We need the outer shell of a self-driving floor scrubber, 1,500 a year. It lifts straight off for repairs. Positions are from the mid-plane, floor and drive axle.

It stands on a base plate, top 226 mm high, which reaches 278 mm to each side, 472 ahead and 233 behind. Two M5 screws hold it at 196 out, 874 high and 7 behind, on a face that rises 18 degrees rearward. A hood with a 4 mm wall meets it along a line from 641 high in front to 854 high near the axle, then up at 18 degrees.

Four 40 mm sonar sockets sit 486 high, two in front and two at the front flanks. Cameras look out in front at 600 and 619, behind at 650 and 875. Charging contacts need 92 × 42 mm at 385 behind, the fan motor's cooling air an outlet at 288. A 220 × 278 mm door lies on the left, centred 576 high and 118 ahead. Trolleys bump it; detergent wets it.

PP stands detergent and gives under a trolley instead of cracking. At 1,500 a year one large mould is justified, and a 4.2 mm wall helps the melt to fill so big a shell.

It is moulded upright and open below. The sides narrow from 574 mm at the foot to 524 mm at 710 mm height, nearly 3 degrees a side, so it leaves the core freely and also lifts clear of what it covers. Slides form the camera openings in front; slit, window, contacts and 15 air slots behind; and the door's rebate on the left. Sonar and screw holes point in other directions, so they are drilled afterwards.

Four ribs inside the front stand on the base plate and carry the shell there, while the wall hangs 8 mm lower and hides the plate's edge. At the top a 12 mm lip stands inside the hood with 0.6 mm of play. Two ears reach into the top opening for the screws.

CAD program (CadQuery, mm):

```python
"""Body.

x runs to the left from the mid-plane and z up from the floor. Ahead is -y, and the drive axle lies at y = 58.
"""

import math
import cadquery as cq

X, Y = (1, 0, 0), (0, 1, 0)
AHEAD = (0, -1, 0)
SIDES = (1, -1)  # left, right
CLEAR = {3: 3.4, 4: 4.5, 5: 5.5, 6: 6.6, 8: 9}
SKIN = [
    (218, 287, -423, -110, 300, 4.2, 2.7),
    (255, 286, -420, -105, 299, 4.2, 2.7),
    (365, 282, -412, -90, 296, 4.05, 2.65),
    (530, 274, -398, -67, 290, 3.7, 2.55),
    (710, 262, -378, -47, 279, 3.3, 2.45),
    (870, 242, -351, -42, 252, 3.0, 2.4),
    (970, 218, -320, -53, 208, 3.1, 2.45),
    (1000, 200, -295, -62, 180, 3.2, 2.5),
]
WALL, BODY_WALL = 4, 4.2
SEAM = [(-402, 622), (-386, 642), (-353, 675), (-290, 721), (-185, 774), (-60, 821), (40, 854)]  # side view of the line where the hood meets the body; it starts ahead of the skin and cuts it 641 high
SEAM_SLOPE = 18  # it runs on straight to the back
LIP_H = 12
LIP_IN = 4.6
LIP_WALL = 3
NECK = (0, 226, -360, -95, 205, 3.0, 2.6)  # opening in the top of the body
BODY_SCREW_X, BODY_SCREW_S = 196, 26  # on the lip, measured up its slope
BODY_RIBS = (-135, -120, -60, -45)
RIB_REACH = 9
RIB_H = 145
WINDOW = (60, 27)
LOW_SLIT = (36, 11)
LENS_D = 13
LOW_SLIT_Z = 600
LENS_Z = 619
REAR_SLIT_Z = 650
REAR_WINDOW_Z = 875
PANE_LAP = 2
PANE_PLAY = 0.5
GLAZING_GAP = 1.2
REAR_WINDOW, REAR_WINDOW_LEAN = tuple(size + 2 * (GLAZING_GAP - PANE_PLAY) for size in WINDOW), 16.4
SONAR_AT, SONAR_WAY = [(125, -397.5, 486), (258.3, -295, 486)], [(0.14, -1, 0.1), (1, -0.33, 0.1)]  # face, flank
HORN_D = 40
HATCH, HATCH_Y, HATCH_Z, HATCH_T, HATCH_LAP = (220, 278), -60, 576, 2.2, 8
DOCK_Z = 385
DOCK_WINDOW = (92, 42)
VENT, VENT_Z, VENTS = (5, 22), 288, range(-105, 106, 15)  # behind the fan's motor
FRAME_Z = 226


def on_front(z, y):
    return cq.Plane((0, y, z), X, AHEAD)


def on_back(z, y, lean=0):
    lean = math.radians(lean)
    return cq.Plane((0, y, z), (-1, 0, 0), (0, math.cos(lean), math.sin(lean)))


def both(points):
    return [(s * p[0], *p[1:]) for p in points for s in SIDES]


SLOPE = (math.cos(math.radians(SEAM_SLOPE)), math.sin(math.radians(SEAM_SLOPE)))
LIP = cq.Plane((0, SEAM[-1][0], SEAM[-1][1] + LIP_H), X, (0, -SLOPE[1], SLOPE[0]))
LOW_SEAT, LENS_SEAT = on_front(LOW_SLIT_Z, -389.6), on_front(LENS_Z, -387.9)
REAR_SEAT, REAR_WINDOW_SEAT = on_back(REAR_SLIT_Z, 282), on_back(REAR_WINDOW_Z, 248.1, REAR_WINDOW_LEAN)


def pad(w, h, r, places=((0, 0),)):
    """A rounded rectangle at each place."""
    return cq.Sketch().push(list(places)).rect(w, h).reset().vertices().fillet(r).reset()


def plan_point(row, turn, inset):
    """A point of a row's outline, two half superellipses, moved inward by inset."""
    _, half, front, widest, back, n_front, n_back = row
    c, s = math.cos(math.radians(turn)), math.sin(math.radians(turn))
    depth, n = (back - widest, n_back) if s > 0 else (widest - front, n_front)
    r = (abs(c) ** n + abs(s) ** n) ** (-1 / n)
    normal = cq.Vector(math.copysign(abs(c) ** (n - 1), c) / half, math.copysign(abs(s) ** (n - 1), s) / depth, 0).normalized()
    return cq.Vector(half * r * c, widest + depth * r * s, 0) - normal * inset


def plan(row, z, inset=0):
    sides = [
        cq.Edge.makeSpline(
            [plan_point(row, start + 10 * k, inset) + cq.Vector(0, 0, z) for k in range(19)],
            tangents=[cq.Vector(s * row[1] * math.radians(10), 0, 0) for s in ways],
            parameters=[float(k) for k in range(19)],
            scale=False,
        )
        for start, ways in ((-90, (1, -1)), (90, (-1, 1)))
    ]
    return cq.Wire.assembleEdges(sides)


def skin(inset=0):
    """Body and hood as one solid; with an inset, the room inside, which is open below."""
    sections = []
    for low, row, high in zip([SKIN[0], *SKIN], SKIN, [*SKIN[1:], SKIN[-1]]):
        lean = (high[2] - low[2]) / (high[0] - low[0])
        sections.append(plan(row, row[0] - inset / 4 * (row is SKIN[0]), inset * math.hypot(1, lean)))
    return cq.Workplane(obj=cq.Solid.makeLoft(sections))


def above_seam(lift=0):
    back = (SEAM[-1][0] + 400 * SLOPE[0], SEAM[-1][1] + 400 * SLOPE[1])
    return (
        cq.Workplane("YZ", origin=(0, 0, lift))
        .spline(SEAM, tangents=[(0.6, 0.8), SLOPE])
        .lineTo(*back)
        .lineTo(back[0], 1200)
        .lineTo(-520, 1200)
        .lineTo(-520, SEAM[0][1])
        .close()
        .extrude(420, both=True)
    )


def window_core(seat, size, out):
    """What a window takes from a wall: the pane's seat and the opening behind it."""
    w, h = size
    if w > h:
        pane, opening = pad(w, h, 3), pad(w - 2 * PANE_LAP, h - 2 * PANE_LAP, 2)
    else:
        pane, opening = cq.Sketch().circle(w / 2), cq.Sketch().circle(w / 4)
    front, behind = [
        cq.Solid.extrudeLinear(sketch.faces().val().moved(seat.location), cq.Vector(*out) * depth)
        for sketch, depth in ((pane, 200), (opening, -8))
    ]
    return cq.Workplane(obj=front).union(cq.Workplane(obj=behind))


def body_cores():
    """The body's openings."""
    side = cq.Workplane("YZ", origin=(235, HATCH_Y, HATCH_Z))
    hatch = (
        side.placeSketch(pad(*HATCH, 16))
        .extrude(185)
        .cut(skin(HATCH_T))
        .union(
            cq.Workplane("YZ", origin=(235, HATCH_Y, HATCH_Z))
            .placeSketch(pad(HATCH[0] - 2 * HATCH_LAP, HATCH[1] - 2 * HATCH_LAP, 10))
            .extrude(165)
        )
    )
    dock = cq.Workplane(on_back(DOCK_Z, 285)).placeSketch(pad(*DOCK_WINDOW, 8)).extrude(140, taper=-2)
    vents = (
        cq.Workplane(on_back(VENT_Z, 280))
        .placeSketch(pad(*VENT, 2, [(x, 0) for x in VENTS]))
        .extrude(30, taper=-1)
    )
    return [
        window_core(LOW_SEAT, LOW_SLIT, AHEAD),
        window_core(LENS_SEAT, (LENS_D + 2 * GLAZING_GAP,) * 2, AHEAD),
        window_core(REAR_SEAT, LOW_SLIT, Y),
        window_core(REAR_WINDOW_SEAT, REAR_WINDOW, Y),
        dock,
        vents,
        hatch,
    ]


def neck():
    """The opening in the top of the body, less two ears for its screws"""
    opening = cq.Workplane(obj=cq.Solid.makeLoft([plan(NECK, z, inset) for z, inset in ((600, -2), (960, 4))], True))
    ear_y = SEAM[-1][0] + BODY_SCREW_S * SLOPE[0]
    for s in SIDES:
        ear = (
            cq.Workplane("XY", origin=(s * (BODY_SCREW_X + 20), ear_y, 850))
            .placeSketch(pad(60, 28, 8))
            .extrude(50, taper=-1)
        )
        opening = opening.cut(ear)
    return opening


def body_shell():
    shell = (
        skin()
        .cut(above_seam(LIP_H))
        .cut(above_seam().cut(skin(LIP_IN)))  # leaves a lip inside the hood
        .cut(
            skin(BODY_WALL)
            .cut(above_seam(LIP_H - WALL))
            .cut(above_seam(-LIP_WALL).cut(skin(LIP_IN + LIP_WALL)))
        )
        .cut(neck())
    )
    room = skin(WALL / 2)
    for turn in BODY_RIBS:  # they stand on the base plate
        root = plan_point(SKIN[0], turn, BODY_WALL)
        place = cq.Plane((root.x, root.y, FRAME_Z), (plan_point(SKIN[0], turn, 9) - root).toTuple(), (0, 0, 1))
        sections = [
            cq.Wire.makePolygon(
                [place.toWorldCoords(p) for p in ((a, -w, z), (b, -w, z), (b, w, z), (a, w, z))],
                close=True,
            )
            for z, a, b, w in ((0, -1, RIB_REACH, 0.9), (RIB_H, RIB_REACH + 0.7, RIB_REACH + 1.5, 1.1))
        ]
        rib = cq.Workplane(obj=cq.Solid.makeLoft(sections))
        shell = shell.union(rib.intersect(room))
    return shell


body = body_shell()
for core in body_cores():
    body = body.cut(core)
for place, way in zip(both(SONAR_AT), both(SONAR_WAY)):
    body = body.cut(
        cq.Workplane(cq.Plane(place, normal=way)).workplane(offset=-10).circle(HORN_D / 2).extrude(20)
    )
body = body.cut(
    cq.Workplane(LIP)
    .workplane(offset=-9)
    .pushPoints([(s * BODY_SCREW_X, BODY_SCREW_S) for s in SIDES])
    .circle(CLEAR[5] / 2)
    .extrude(10)
)

result = body
```
